This cover goes over the drive pulley at the end of a printer's moving beam, to keep fingers and loose leads away from it. The datum is the motor's axis, on the front of the 2.66 mm steel plate that the motor hangs behind. The motor has four M3 threads on a 31 mm square, 4.5 mm deep, reached through holes in the plate.

The pulley is 16 mm in diameter and stands from 5.5 to 21.5 mm in front of the plate. A belt 6 mm wide leaves it toward the beam, its middle 10 mm from the plate and its runs within 6.8 mm of the centreline. The beam's end is 22 mm from the axis. The motor gets warm, and the cover rides along at up to 60 mm/s. Ten a year.

The motor's own four screws can hold the cover as well, so it is a 42.3 mm square block over the motor's hole pattern. That leaves 0.85 mm to the beam's end. PETG suits the warm motor, and the piece prints on its front with support.

A tunnel 24.3 mm wide runs along the belt, from the end toward the beam to past the pulley. It clears the 16 mm pulley by 4 mm on each side and lets the belt out. Beside the pulley the tunnel widens into two pockets.

The height of 35.4 mm suits stock screws. An M3 x 40 passes 33.4 mm of cover under its sunk head and 2.66 mm of plate, and enters the motor by 3.9 mm, short of the thread's 4.5 mm. The front is 5 mm thick.

A wall 3 mm thick closes the tunnel's outer end over its whole width and height. Were that end open too, a finger could reach the pulley from there, only 13 mm inside an opening of 24.3 x 30.4 mm. The wall clears the pulley by 10 mm, and the end toward the beam stays open for the belt.

The model, in OpenSCAD:

```openscad
// Pulley cover. On the near plate's front, about the motor's axis; open at +x, toward the beam, for the belt.

$fn = 96;

CLEAR_3 = 3.4;
NEMA = 42.3;
NEMA_PITCH = 31;
COVER_H = 35.4;
COVER_WALL = 9;
COVER_END = 3;  // the end wall keeps fingers off the pulley

half = NEMA / 2;
high = COVER_H;
edge = 0.6;  // chamfer around the top
eps = 0.01;

module block(x0, x1, y0, y1, z0, z1) {
    translate([x0, y0, z0])
        cube([x1 - x0, y1 - y0, z1 - z0]);
}

module body() {
    hull() {
        block(-half, half, -half, half, 0, high - edge);
        block(edge - half, half - edge, edge - half, half - edge, 0, high);
    }
}

module screw_hole() {
    translate([0, 0, -eps])
        cylinder(d = CLEAR_3, h = high + 2 * eps);
    translate([0, 0, high - 2])
        cylinder(d = 6.2, h = 2 + eps);
}

difference() {
    body();

    // pulley and belt, open at +x
    block(COVER_END - half, half + eps, COVER_WALL - half, half - COVER_WALL, -eps, high - 5);

    // side pockets between the screws
    block(-10, 10, 3 - half, half - 3, -eps, high - 5);

    for (a = [-1, 1], b = [-1, 1])
        translate([a * NEMA_PITCH / 2, b * NEMA_PITCH / 2, 0])
            screw_hole();
}
```
